Eight pipetting slides share a track and must keep equal gaps, anywhere from 9 to 50 mm. One lever turns on the last slide. Seven ribs link it to the other slides. Lead screws drive the first and the last slide, and the linkage moves the six between them.

- The lever turns on a 3.97 mm shoulder.
- The ribs are 27.5, 55, 82.5 mm and so on up to 192.5 mm long, hole to hole. Each turns on a pin held in the lever by a 2.99 mm spigot.
- Between the slides' faces and the ribs there is 1.6 mm of depth. Nothing may stand out towards the slides.
- In the same layer, each of the other slides has a 7 mm washer round its own pivot.
- Starting and drag take up to 5 N per slide.
- Splashes of buffer and cleaning agents.
- 150 a year.

Gaps stay equal if every rib forms a similar triangle with the lever. The seven pin holes therefore lie on one line through the pivot, in equal steps. With rib steps of 27.5 mm the lever's step must exceed 22.5 mm, or the linkage couldn't reach 50 mm. I take 24.5 mm, which leaves the knees 32° short of straight at full spread, so they can't lock.

The blank is laser-cut from 1.5 mm stainless 304, 7 mm wide with round ends. The 4 mm pivot hole and the 3 mm pin holes are reamed, because a laser edge is too rough for a pivot or a close fit.

At mid-spread, six slides at 5 N bend the lever with about 1.1 N m, or 97 MPa at a pin hole. It gives 0.4 mm during a start and springs back at rest.

On the slides' side each pin hole is countersunk 0.4 mm, so a pin can be staked flush.

The part in CadQuery (millimetres):

```python
"""Pitch lever."""

import cadquery as cq

PROBES = 8

LEVER_STEP = 24.5
LINK_W = 7
LINK_T = 1.5
STAKE = 0.4
KNEE_AT = [LEVER_STEP * k for k in range(1, PROBES)]

# Holds the seven knee pins
result = (
    cq.Workplane("ZY")
    .pushPoints([(KNEE_AT[-1] / 2, 0)])
    .slot2D(KNEE_AT[-1] + LINK_W, LINK_W)
    .extrude(-LINK_T)
    .pushPoints([(0, 0)])
    .hole(4)
    .pushPoints([(z, 0) for z in KNEE_AT])
    .cskHole(3, 3 + 2 * STAKE, 90)
)
```
